- Rear half of a reducer's output carrier. Depths run back from the output face.
- The front half ends at depth 30 and must be held 24 mm ahead of this plate's face at 54. Its six M10 screws reach depth 45 on a 109 mm circle.
- Between the halves, two discs orbit with a 1.3 mm throw. Each has 20 mm holes centred on those screws' places. Rings of 16.8 mm bore keep the discs apart there.
- Midway between the screws, six drive pins with 12.01 mm feet are pressed in; each carries 2.5 kN, 7.6 kN briefly.
- Bearing outside: 130 mm bore, at 54 to 66, held from behind.
- Bearing inside: 78 mm outside, at 56 to 66, with a 0.5 mm shim and a 2 mm snap ring behind it.
- A gear wheel's teeth start at depth 72. Its pinion's start at 71 and reach in to 58.6 mm from the carrier's axis.
- Needed: 400 a year.

The screws need something to pull against through the moving discs, so six pillars stand on the plate. A 20 mm hole with a 1.3 mm throw leaves 17.4 mm free; the pillars are 16.5 mm, which keeps 0.45 mm clear all round and passes the 16.8 mm rings. They are one piece with the plate, milled from a ring left standing after turning, and their tops are ground to one height. Each is tapped M10, 20 mm deep, for 15 mm of screw.

Tempered 42CrMo4 takes the threads and the pressed pins. The pin holes are 12.000 mm for a 0.01 mm press, with 4.5 mm of steel out to the bearing seat. They are jig ground in line with the front plate's, within a 0.01 mm zone.

A 134 mm rim holds the outer bearing from behind. The plate ends at depth 70, 1 mm short of the pinion's teeth, which overlap the rim, and 2 mm short of the gear's.

The model, in CadQuery:

```python
"""Rear plate. z = 0 is its front face, at depth 54, and z runs to the rear; the pillars stand toward -z."""

import math
import cadquery as cq

EDGE = 0.5
SMALL_EDGE = 0.3
MOUTH = 0.4  # chamfer of tapped and reamed holes
SEAT = 0.01  # k5 under a bearing's inner ring, m5 on a pin
HOUSED = 0.02  # M7 or N7 round a bearing's outer ring
SIDE_PLAY = 0.05
DRILL_POINT = 140
PITCH = {4: 0.7, 5: 0.8, 6: 1, 8: 1.25, 10: 1.5}
TAP_DRILL = {4: 3.3, 5: 4.2, 6: 5, 8: 6.8, 10: 8.5}
MAIN_BORE = 130
MAIN_W = 12
CRANK_BEARING_D = 78
CRANK_BEARING_W = 10
OUTPUT_D = 134
SNAP_GROOVE, SNAP_GROOVE_W, SNAP_BORE, SNAP_T = 79.6, 2.15, 74, 2  # snap ring for a 78 bore
CRANK_SEAT_D = CRANK_BEARING_D - HOUSED
DISC_T, SPACER_T = 11, 1.8
RING_W = 2 * DISC_T + SPACER_T + 4 * SIDE_PLAY
PLATE_T, REAR_PLATE_T = 30, 16
TORQUE_PINS = 6
PIN_CIRCLE = 109
SCREW_ANGLE = 180 / TORQUE_PINS  # from a pin
PIN_FOOT_D = 12  # pressed into the rear plate up to its shoulder; the output plate slides onto the pins
PILLAR_D = 16.5
CARRIER_SCREW = 10
PILLAR_THREAD = 20
SHIM_T = 0.5
REAR_PLATE_AT = PLATE_T + RING_W
WASHER_T = 2
REAR_BEARING_AT = REAR_PLATE_AT + WASHER_T
HUB_AT = REAR_BEARING_AT + CRANK_BEARING_W
SNAP_GROOVE_AT = HUB_AT + SHIM_T + SNAP_T - SNAP_GROOVE_W


def point_length(diameter):
    return diameter / 2 / math.tan(math.radians(DRILL_POINT / 2))


def core_depth(size, thread):
    return thread + 3 * PITCH[size]


def tapped_hole(size, thread):
    """A tapped hole along +z, with its chamfered mouth and the drill's point."""
    core, depth = TAP_DRILL[size], core_depth(size, thread)
    return (
        cq.Workplane("XZ")
        .polyline([
            (0, 0), (size / 2 + MOUTH, 0), (size / 2, MOUTH), (size / 2, thread), (core / 2, thread),
            (core / 2, depth), (0, depth + point_length(core)),
        ])
        .close()
        .revolve(360, (0, 0, 0), (0, 1, 0))
    )


# plate with its bearing seat and pin holes
plate = (
    cq.Workplane("XY")
    .circle((MAIN_BORE + SEAT) / 2)
    .extrude(REAR_PLATE_T)
    .faces(">Z").workplane()
    .circle(OUTPUT_D / 2)
    .extrude(-(REAR_PLATE_T - MAIN_W))
    .faces("<Z or >Z").edges().chamfer(EDGE)
    .faces(">Z").workplane()
    .hole(CRANK_SEAT_D)
    .edges(cq.selectors.RadiusNthSelector(0)).chamfer(SMALL_EDGE)
    .faces("<Z").workplane(origin=(0, 0, 0))
    .polarArray(PIN_CIRCLE / 2, 0, 360, TORQUE_PINS)
    .cskHole(PIN_FOOT_D, PIN_FOOT_D + 2 * MOUTH, 90)
)

# snap ring groove
groove = (
    cq.Workplane("XY", origin=(0, 0, SNAP_GROOVE_AT - REAR_PLATE_AT))
    .circle(SNAP_GROOVE / 2)
    .circle(SNAP_BORE / 2)
    .extrude(SNAP_GROOVE_W)
)
plate = plate.cut(groove)

# pillars
pillars = (
    cq.Workplane("XY")
    .polarArray(PIN_CIRCLE / 2, SCREW_ANGLE, 360, TORQUE_PINS)
    .circle(PILLAR_D / 2)
    .extrude(-RING_W)
)
plate = plate.union(pillars).faces("<Z").edges().chamfer(EDGE)

# carrier screws
screw_hole = tapped_hole(CARRIER_SCREW, PILLAR_THREAD).val()
screw_holes = (
    cq.Workplane("XY", origin=(0, 0, -RING_W))
    .polarArray(PIN_CIRCLE / 2, SCREW_ANGLE, 360, TORQUE_PINS)
    .eachpoint(lambda place: screw_hole.moved(place), True)
)
result = plate.cut(screw_holes)
```
